A lifting arm hangs on a lead screw that is the shaft of a NEMA 17 stepper (M3 threads on a 31 mm square, 22 mm pilot), and this shelf holds that motor, shaft down, on an upright plate. With the screw's axis as datum, the plate's face lies 22.5 mm behind it; through the plate come two M3 screws at 8 mm to either side and two 3 mm dowels, one in line with the axis and one 21.5 mm to the outer side, all at one height. A 6 mm pin that ends the arm's upward travel hangs 16 mm to the inner side, and the arm's carriage passes the shelf 23 mm to that side. On the outer side the cover's wall slants in toward the front, from 28 mm off the axis at 8 mm in front of it to 23 mm at 21 mm in front. The screw pushes or pulls with up to 89 N, and 300 are made a year for a dry place inside a cover.

The screw's thrust acts 22.5 mm off the plate: 89 × 22.5 = 2,000 N mm. Across the full 48 mm width, 6 mm of aluminium sees 2,000/288 mm³ ≈ 7 MPa, so a plain plate will do, without a rib. The screws set the limit. They sit at half the thickness, with a 3 mm lever, and take about 330 N each, which M3 stands.

I mill it from 6061. The back edge has two M3 threads 7 mm deep and two dowel holes. The dowels fix the height and the sideways place, keep the screw from leaning to either side of the arm's guide, and stop the joint from slipping under thrust. They can't keep the screw from leaning toward the plate or away from it. That rests on the back edge, which is only 6 mm high: 0.01 mm out of square there puts the screw 0.17 mm off in every 100 mm. So I mill that edge square to the top face, on which the motor sits.

The motor's pilot sits in a 22.1 mm bore. The stop pin is pressed in beside it, with nearly 2 mm of metal between the two holes. The inner edge ends at 22 mm, 1 mm clear of the passing carriage.

The model, in build123d:

```python
"""Arm motor shelf."""

import math
from build123d import *

STOCK = 6
MAST_X = 18
SCREW_X = -4.5
SCREW_Y = 38
SHELF_Z = 360
THREAD = {2.5: (0.45, 2.9), 3: (0.5, 3.4), 4: (0.7, 4.5)}
PRESS = -0.02
DOWEL_GRIP = 5
UP = (0, 0, 1)
DOWN = (0, 0, -1)
FAR = (0, 1, 0)
REAR = (1, 0, 0)
BOTH = (-1, 1)
CUT = Mode.SUBTRACT
HANGING = (Align.CENTER, Align.CENTER, Align.MAX)


def at(point, way=UP, x=None):
    """A place at a point, with its z along way."""
    return Location(Plane(point, x_dir=x or (FAR if abs(way[0]) else REAR), z_dir=way))


def spots(way, points):
    return [at(p, way) for p in points]


def deeper(places, depth):
    return [p * Pos(0, 0, -depth) for p in places]


def on(homes, places):
    """The places, carried by one home or by each of several."""
    return [h * p for h in (homes if isinstance(homes, list) else [homes]) for p in places]


def within(home, places):
    """The places as the piece that stands at home sees them."""
    return on(home.inverse(), places)


def square(pitch, across=None):
    return [Pos(i * pitch / 2, j * (across or pitch) / 2) for i in BOTH for j in BOTH]


NEMA17 = square(31)
SHELF = Pos(SCREW_X, SCREW_Y, SHELF_Z)
UPPER_STOP = at((SCREW_X, 22, SHELF_Z), DOWN)
SHELF_SCREWS = spots(REAR, [(MAST_X + STOCK, SCREW_Y + y, SHELF_Z + STOCK / 2) for y in (-8, 8)])
SHELF_DOWELS = spots(REAR, [(MAST_X, SCREW_Y + y, SHELF_Z + STOCK / 2) for y in (0, 21.5)])


def outline(points, mode=Mode.ADD):
    """A polygon in the open sketch; a third number rounds that corner."""
    face = Face(Wire.make_polygon([p[:2] for p in points]))
    for x, y, radius in (p for p in points if len(p) > 2):
        face = face.fillet_2d(radius, [face.vertices().sort_by_distance((x, y, 0))[0]])
    add(face if face.normal_at().Z > 0 else -face, mode=mode)


def drilled(places, d, depth, point=False, lead=0):
    """Holes from the places inward, with the drill's point and a lead-in if asked for."""
    with Locations(*places):
        Cylinder(d / 2, depth, align=HANGING, mode=CUT)
        if lead:
            Cone(d / 2, d / 2 + lead, lead, align=HANGING, mode=CUT)
    if point:
        with Locations(*deeper(places, depth)):
            Cone(0, d / 2, d / 2 / math.tan(math.radians(59)), align=HANGING, mode=CUT)


def tapped(places, d, depth, blind=False):
    drilled(places, d, depth)
    if blind:
        drilled(places, {2.5: 2.05, 3: 2.5, 4: 3.3}[d], depth + 3 * THREAD[d][0], point=True)


def clear(places, d, depth):
    drilled(places, THREAD[d][1], depth)


def dowelled(places, fit, through=0):
    """Reamed holes for 3 mm dowels, blind unless the thickness is given."""
    drilled(places, 3 + fit, through or DOWEL_GRIP + 1, point=not through, lead=0.3)


with BuildPart() as part:
    with BuildSketch():
        outline([(-21.5, -22, 4), (MAST_X - SCREW_X, -22), (MAST_X - SCREW_X, 26), (-21.5, 21, 6)])
    extrude(amount=STOCK)
    drilled([Pos(0, 0, STOCK)], 22.1, STOCK, lead=0.3)  # NEMA 17 pilot
    clear(deeper(NEMA17, -STOCK), 3, STOCK)
    drilled(within(SHELF, [UPPER_STOP]), 6 + PRESS, STOCK)
    tapped(deeper(within(SHELF, SHELF_SCREWS), STOCK), 3, 7, blind=True)
    dowelled(within(SHELF, SHELF_DOWELS), PRESS)

result = part.part
```
